We need the upper half of the clamp that grips a quadcopter's four arms. Take the centre of the frame as origin, nose towards -x.

The arm roots are 12 mm wide and 6 mm thick, and lie under this part on the 45 degree diagonals, on a 2 mm bottom plate. Each root is open at its inner end, up to 7 mm wide as far as 16 mm from the centre, then narrowing to a slot that ends round the inner screw, and the bottom plate has a 7 mm drain hole under each opening, 10 mm from the centre. Eight M3 screws come up from below: four at (±15.25, ±15.25) and four at (±28.99, ±28.99). The inner four continue upward as studs for circuit boards 36 mm square. Once those are on, no spanner reaches the top of any inner screw.

A 100 N knock on a motor brings 10.95 N m to one root, shared with the bottom plate. The screws also fix where the arms point, so their places matter to 0.05 mm.

Two upright camera plates stand ahead of x = -26.3, between 14 and 16 mm either side of the centre line. Rain must pass through. Yearly need: 2,000.

Since nobody can hold a nut under the boards, the threads have to belong to the plate. Threads cut in thin aluminium would be short and soft, so I bore eight 4.2 mm seats for hardened self-clinching nuts, pressed in from above. The screws then pull them home. The seats are finish-milled and keep sharp edges, which the nuts need to clinch.

The shape is a cross: a 37 mm square hub with a 12 mm wide lobe over each root, blended at 10 mm radius. The lobes clear the camera plates by over 1 mm.

I rout it from 2 mm 7075-T6 and anodise it. With the bottom plate 8 mm away, centre to centre, the root moment becomes 10.95 / 0.008 = 1,370 N. Beside an inner seat about 17 mm² is left, which gives 80 MPa. Local bending round the nuts adds to that; I estimate 245 MPa in all, to be tested.

Four pointed windows, with 4 mm webs between them, lighten the hub and let rain through.

CAD program (CadQuery, mm):

```python
"""Clamp plate."""

import math
import cadquery as cq

PLATE_T = 2
INSIDE_R = 1  # corners of the windows in the plates
NUT_SEAT_D = 4.2
ROOT_ANGLE = 45  # the four roots lie on the diagonals of the stack
ROOT_ANGLES = [ROOT_ANGLE + 90 * k for k in range(4)]  # rear right, front right, front left, rear left
STACK_PITCH = 30.5  # standard flight controller pattern, 30.5 x 30.5, M3
STACK_SCREW_R = STACK_PITCH / math.sqrt(2)
ARM_SCREW_R = 41
ARM_W = 12
HUB_W, HUB_BLEND_R = 37, 10
LOBE_R, LOBE_AT = ARM_W / 2, 40.2  # the lobes' round ends, and their centres' distance from the middle
HUB_WEB, HUB_WINDOW_W, HUB_WINDOW_END = 4, 7, 13


def polar(radius, angle):
    return radius * math.cos(math.radians(angle)), radius * math.sin(math.radians(angle))


ARM_SCREWS = [polar(ARM_SCREW_R, angle) for angle in ROOT_ANGLES]
STACK_SCREWS = [polar(STACK_SCREW_R, angle) for angle in ROOT_ANGLES]


def hub_window():
    """A pointed window, drawn along +x; the plate turns a copy onto each diagonal, over the root."""
    point, half = HUB_WEB / math.sqrt(2), HUB_WINDOW_W / 2
    corners = [
        (point, 0),
        (point + half, -half),
        (HUB_WINDOW_END, -half),
        (HUB_WINDOW_END, half),
        (point + half, half),
    ]
    return cq.Workplane("XY").polyline(corners).close().extrude(PLATE_T).edges("|Z").fillet(INSIDE_R)


plate = cq.Workplane("XY").rect(HUB_W, HUB_W).extrude(PLATE_T)
for angle in ROOT_ANGLES[:2]:
    plate = plate.union(
        cq.Workplane("XY").slot2D(2 * (LOBE_AT + LOBE_R), 2 * LOBE_R, angle).extrude(PLATE_T)
    )

# the corners between the hub's sides and the lobes
hub_box = cq.selectors.BoxSelector(
    (-HUB_W / 2 - 1, -HUB_W / 2 - 1, 0), (HUB_W / 2 + 1, HUB_W / 2 + 1, PLATE_T)
)
plate = plate.edges("|Z").edges(hub_box).fillet(HUB_BLEND_R)

for angle in ROOT_ANGLES:
    plate = plate.cut(hub_window().rotate((0, 0, 0), (0, 0, 1), angle))

plate = (
    plate.faces(">Z")
    .workplane(origin=(0, 0, PLATE_T))
    .pushPoints(ARM_SCREWS + STACK_SCREWS)
    .hole(NUT_SEAT_D)
)

result = plate
```
